The 200 mm body of a lathe chuck guides three jaws 120 degrees apart; 4,000 are needed yearly, sizes are in mm, depths from its front face, radii from its axis. Each jaw is 21.97 wide with 11.03 high side grooves centred at 11.5, a 12.5 neck and teeth to 26.5, and grips with 7 kN (once 37 kN) up to 45 ahead of the face; behind run a scroll ring (bore 94.03, outside 159.6) from 27 to 42.5, with a spiral ahead of it to 23.06 that starts at radius 47.8, and, midway between jaws, three pinions at 50 with 29.94 heads at radius 84 to 100 and 13.94 pilots from radius 38, held by M6 pins at radius 91. A 160.6 cover seats at 60 and takes three M6 screws on an 82 circle, the lathe's plate seats at 75 with a 165 spigot under 5 high and three M10 screws on a 180 circle, a 6 oiler feeds the ring, and 55 bar passes through.

Tipping jaws decide the material. A grip 45 mm ahead of the face, reacted by teeth 25 mm behind it, loads the slot ribs with up to about 180 MPa at their ends, and the single overload bends their roots to about 280 MPa. Ductile iron of grade 600-3, which yields at about 370 MPa, stands that bending, though the overload will mark the rib ends.

The body is sand cast and turned, with the hub and the 165 mm recess in one chucking so that ring and spindle share an axis. The slots are milled 22 mm wide, with ribs 11 mm high and 14 mm apart, then ground to leave 0.03 mm of play. They run out at the rim, so cutter and jaws can pass.

The 94 mm hub round a 65 mm bore leaves a 14.5 mm wall. That holds the pilot bores, which stop 3.5 mm short of the bore, and the cover's threads. A 161 mm room takes the ring. A 6 mm oiler seat in the face leads through a 4 mm hole to the ring's front.

The model, in CadQuery:

```python
"""Body."""

from math import cos, radians, sin
import cadquery as cq

BODY_D, BODY_H, BORE_D = 200, 75, 65
RIM_CHAMFER = 1.5
EDGE = 0.5
JAW_ANGLES, PINION_ANGLES = (0, 120, 240), (60, 180, 300)
SLOT_W, CHANNEL_W, SLOT_DEPTH = 22, 22.5, 29  # the jaw fits the slot over the ribs, and clears the channel under them
GUIDE_GAP, GUIDE_TOP, GUIDE_BOTTOM = 14, -6, -17  # the ribs take the jaws' tipping moment
ROOM_D, ROOM_Z, HUB_D, HUB_Z, HUB_CHAMFER = 161, -23, 94, -60, 1  # room for the scroll
HUB_FOOT_D, HUB_FOOT_Z = 94.6, -26  # keeps the cutter of the floor off the turned journal
RECESS_D, RECESS_DEPTH = 165, 5
MOUNT_PCD, MOUNT_THREAD = 180, 18
WELL_D, WELL_DEPTH, OILER_R, OILER_ANGLE = 20, 1, 76, -57  # shallow well round the oiler
OILER_D = 6
OILER_H = 6
OIL_HOLE_D = 4  # leads onto the spiral
DOT_D, DOT_PITCH, DOTS_R = 2.5, 4, 92  # one, two and three dots pair each slot with its jaw, in winding order
TAP_DRILL = {6: 5, 8: 6.8, 10: 8.5}
TAP_ROOM = 4  # drilled beyond a blind thread
PINION_Z = -50
HEAD_D = 30
PILOT_D = 14
PILOT_FLOOR = 36
HEAD_BORE_DEPTH = 22
PIN_R, PIN_SUNK = 91, 2.3
PIN_SEAT_D = 10
PIN_RUNOUT = 1
PIN_RELIEF_D = 6.6
COVER_PCD = 82
COVER_THREAD = 15


def polar(radius, angle):
    return radius * cos(radians(angle)), radius * sin(radians(angle))


def dot_places(number, middle):
    return [middle + DOT_PITCH * (n - (number - 1) / 2) for n in range(number)]


def tapped_hole(size, depth):
    """Blind thread from z = 0 upward, with the tap drill's hole beyond it."""
    thread = cq.Workplane("XY").circle(size / 2).extrude(depth)
    return thread.union(cq.Workplane("XY").circle(TAP_DRILL[size] / 2).extrude(depth + TAP_ROOM))


def body_section():
    rim, bore, room, hub, recess = BODY_D / 2, BORE_D / 2, ROOM_D / 2, HUB_D / 2, RECESS_D / 2
    back, floor, foot = -BODY_H, RECESS_DEPTH - BODY_H, HUB_FOOT_D / 2
    return [(bore + 1, 0), (rim - RIM_CHAMFER, 0), (rim, -RIM_CHAMFER), (rim, back + 1), (rim - 1, back),
            (recess + EDGE, back), (recess, back + EDGE), (recess, floor), (room, floor), (room, ROOM_Z),
            (foot, ROOM_Z), (foot, HUB_FOOT_Z), (hub, HUB_FOOT_Z), (hub, HUB_Z + HUB_CHAMFER), (hub - HUB_CHAMFER, HUB_Z),
            (bore, HUB_Z), (bore, -1)]


def slot_section():
    """Guide slot with a rib on each wall, the ribs' edges chamfered."""
    top, gap, channel = SLOT_W / 2, GUIDE_GAP / 2, CHANNEL_W / 2
    half = [(top, 0), (top, GUIDE_TOP), (gap + EDGE, GUIDE_TOP), (gap, GUIDE_TOP - EDGE),
            (gap, GUIDE_BOTTOM + EDGE), (gap + EDGE, GUIDE_BOTTOM), (channel, GUIDE_BOTTOM), (channel, -SLOT_DEPTH)]
    return half + [(-x, y) for x, y in reversed(half)]


mount_hole, cover_hole = tapped_hole(10, MOUNT_THREAD), tapped_hole(6, COVER_THREAD)
slot = cq.Workplane("YZ").polyline(slot_section()).close().extrude(BODY_D / 2)

body = cq.Workplane("XZ").polyline(body_section()).close().revolve(360, (0, 0, 0), (0, 1, 0))

for number, angle in enumerate(JAW_ANGLES, 1):
    body = body.cut(slot.rotate((0, 0, 0), (0, 0, 1), angle))
    for radius in dot_places(number, DOTS_R):
        place = cq.Vector(*polar(radius, angle), -SLOT_DEPTH)
        dot = cq.Solid.makeCone(DOT_D / 2, 0, DOT_D / 2, place, cq.Vector(0, 0, -1))
        body = body.cut(cq.Workplane(obj=dot))
    for tool, circle, z in ((mount_hole, MOUNT_PCD, -BODY_H), (cover_hole, COVER_PCD, HUB_Z)):
        body = body.cut(tool.translate((*polar(circle / 2, angle), z)))

for angle in PINION_ANGLES:
    pinion = cq.Workplane(cq.Plane(origin=(*polar(BODY_D / 2, angle), PINION_Z),
                                   xDir=(0, 0, 1), normal=(*polar(1, angle), 0)))
    body = body.cut(pinion.circle(HEAD_D / 2).extrude(-HEAD_BORE_DEPTH))
    body = body.cut(pinion.circle(PILOT_D / 2).extrude(-(BODY_D / 2 - PILOT_FLOOR)))
    pin = cq.Workplane("XY", origin=(*polar(PIN_R, angle), -BODY_H))
    body = body.cut(pin.circle(PIN_SEAT_D / 2).extrude(PIN_SUNK))
    body = body.cut(pin.circle(PIN_RELIEF_D / 2).extrude(PIN_SUNK + PIN_RUNOUT))
    body = body.cut(pin.circle(6 / 2).extrude(BODY_H + PINION_Z))

oiler_floor = -(WELL_DEPTH + OILER_H + 1)
oiler = (
    cq.Workplane("XZ", origin=(*polar(OILER_R, OILER_ANGLE), 0))
    .polyline([(0, 0), (WELL_D / 2 + EDGE, 0), (WELL_D / 2, -EDGE), (WELL_D / 2, -WELL_DEPTH),
               (OILER_D / 2, -WELL_DEPTH), (OILER_D / 2, oiler_floor),
               (OIL_HOLE_D / 2, oiler_floor), (OIL_HOLE_D / 2, ROOM_Z), (0, ROOM_Z)])
    .close()
    .revolve(360, (0, 0, 0), (0, 1, 0))
)
body = body.cut(oiler)

result = body
```
